A 15 g camera is screwed by its back to this part, which tilts with it on an FPV racing quadcopter. Datum: the camera's axis, seen from the camera's side, x right, y up, in mm.

- Camera: 26 square, M2 holes at (−9.5, 10) and (9.5, −10), cable socket in the corner beyond (4, 8). Its back must lie flat.
- A 5 mm wide bar behind takes M2.5 countersunk screws, heads 5.6 across, at (0, ±5).
- The pivot is 5 behind this part's back face, at y −1. Level, the part must come to rest on a base at y −14.
- Tilted up 71°, it must stop against an upright post of 6 diameter, at x −13.5 and 13.5 behind the pivot.
- Propellers turn close ahead, so keep it thin.
- 500 a year, cheaply.

This is a flat piece that flies and must take crashes, so it is routed from 3K carbon-epoxy sheet with plies at 0, 90 and 45°. The countersinks are 1.35 mm deep, which 2 mm sheet takes with 0.65 mm left below. The screw heads then lie flush and the camera's back sits flat on the plate, no further forward than it must.

At 27 by 28 mm the plate just covers the camera's back. Its lower edge falls at y −14 and is itself the level stop. The other stop is the upper left corner: its 5.7 mm radius meets the post at 71°. The 4 mm radius of the lower corners would touch sooner there.

The upper right corner is cut away from (3.2, 7) outward for the cable socket, with a 1.2 mm inside radius for the cutter. Holes of 2.2 mm pass the two camera screws.

The model, in FreeCAD:

```python
"""Camera plate."""

import FreeCAD as App
import Part
from FreeCAD import Vector

M2, M25, M3 = 2, 2.5, 3
CLEARANCE = {M2: 2.2, M25: 2.9, M3: 3.2}
SUNK_D = 5.6  # ISO 10642, M2.5
NOTCH_R = 1.2
EDGE_R = 0.6
CAMERA_PLATE_W, CAMERA_PLATE_L, CAMERA_PLATE_T, CAMERA_PLATE_R = 27, 28, 2, 4
PLATE_SCREW_PITCH = 10
CAMERA_SCREW = (9.5, 10)  # two of the M2 screws in the camera's back
PLUG_CUT_X, PLUG_CUT_Y = 3.2, 7
STOP_CORNER_R = 5.7  # this corner meets the standoff at full tilt, before the camera's case does
SIDES = (-1, 1)
PLATE_SCREWS = [(0, side * PLATE_SCREW_PITCH / 2) for side in SIDES]
CAMERA_SCREWS = [(-side * CAMERA_SCREW[0], side * CAMERA_SCREW[1]) for side in SIDES]


def round_corner(shape, near, radius):
    """Rounds the upright edge of the plate that lies nearest to a point."""
    middle = Vector(*near, CAMERA_PLATE_T / 2)
    edge = min(shape.Edges, key=lambda e: e.CenterOfMass.distanceToPoint(middle))
    return shape.makeFillet(radius, [edge])


half_w, half_l = CAMERA_PLATE_W / 2, CAMERA_PLATE_L / 2
plate = Part.makeBox(CAMERA_PLATE_W, CAMERA_PLATE_L, CAMERA_PLATE_T, Vector(-half_w, -half_l, 0))
plate = plate.cut(Part.makeBox(half_w, half_l, CAMERA_PLATE_T, Vector(PLUG_CUT_X, PLUG_CUT_Y, 0)))
plate = round_corner(plate, (-half_w, half_l), STOP_CORNER_R)
for side in SIDES:
    plate = round_corner(plate, (side * half_w, -half_l), CAMERA_PLATE_R)
plate = round_corner(plate, (PLUG_CUT_X, PLUG_CUT_Y), NOTCH_R)
for corner in ((PLUG_CUT_X, half_l), (half_w, PLUG_CUT_Y)):
    plate = round_corner(plate, corner, EDGE_R)

sink_depth = (SUNK_D - CLEARANCE[M25]) / 2  # 90 degree head
for x, y in PLATE_SCREWS:
    plate = plate.cut(Part.makeCylinder(CLEARANCE[M25] / 2, CAMERA_PLATE_T, Vector(x, y, 0)))
    plate = plate.cut(Part.makeCone(CLEARANCE[M25] / 2, SUNK_D / 2, sink_depth,
                                    Vector(x, y, CAMERA_PLATE_T - sink_depth)))
for x, y in CAMERA_SCREWS:
    plate = plate.cut(Part.makeCylinder(CLEARANCE[M2] / 2, CAMERA_PLATE_T, Vector(x, y, 0)))

result = plate
Part.show(result)
```
